Disinfectant that leaks in the upper half of a robot must reach the floor without touching the electronics it passes. A soft hose brings it; this piece guards the hose on the way down.

Heights are from the floor. All openings are on one upright line.

- Deck: 280 to 284 mm, hole 17 mm.
- Plastic tray: 218 to 221 mm, hole 17 mm.
- Steel floor plate: 25 to 30 mm, with a rubber grommet of 15 mm bore.
- Hose: 8 mm outside. It comes in from above, ends at 170 mm, and must slide freely up and down during assembly.
- Liquid spilt on the deck should not run in at the top.
- Keep the lower end 20 mm or more off the floor.
- Yearly need: 300.

Below the hose's end this piece carries the liquid itself, so it must be a closed tube that disinfectant doesn't corrode. Standard 16 mm PVC pipe with a 1.5 mm wall does it, sawn to 268 mm. Both ends are deburred, so that they don't scrape the hose or cut the grommet. No other work is needed.

The 16 mm outside passes the two 17 mm holes with 0.5 mm all round, and is 1 mm larger than the grommet's bore. The rubber grips it there, so it needs no clip or screw. The 13 mm bore leaves the 8 mm hose 5 mm of play to slide in.

The top stands at 290 mm, 6 mm above the deck, so a puddle there doesn't drain into it. The lower end is at 22 mm, clear of the floor and below the steel plate, so drips fall free and don't creep along the plate.

A rigid pipe also keeps the hose from sagging against the boards.

The part in CadQuery (millimetres):

```python
"""Overflow pipe. It stands on z = 0, its lower end, which is 22 mm above the floor."""

import cadquery as cq

WALL = 3  # how far the pipe ends below the steel plate; its own wall is PIPE_WALL
BASE_Z = 25
DECK_Z = 280
DECK_T = 4
DECK_TOP = DECK_Z + DECK_T
PIPE_D = 16
PIPE_WALL = 1.5
PIPE_TOP = DECK_TOP + 6
SKIRT_Z = BASE_Z - WALL
PIPE_L = PIPE_TOP - SKIRT_Z
d = PIPE_D
wall = PIPE_WALL
length = PIPE_L

result = cq.Workplane("XY").circle(d / 2).circle(d / 2 - wall).extrude(length)
```
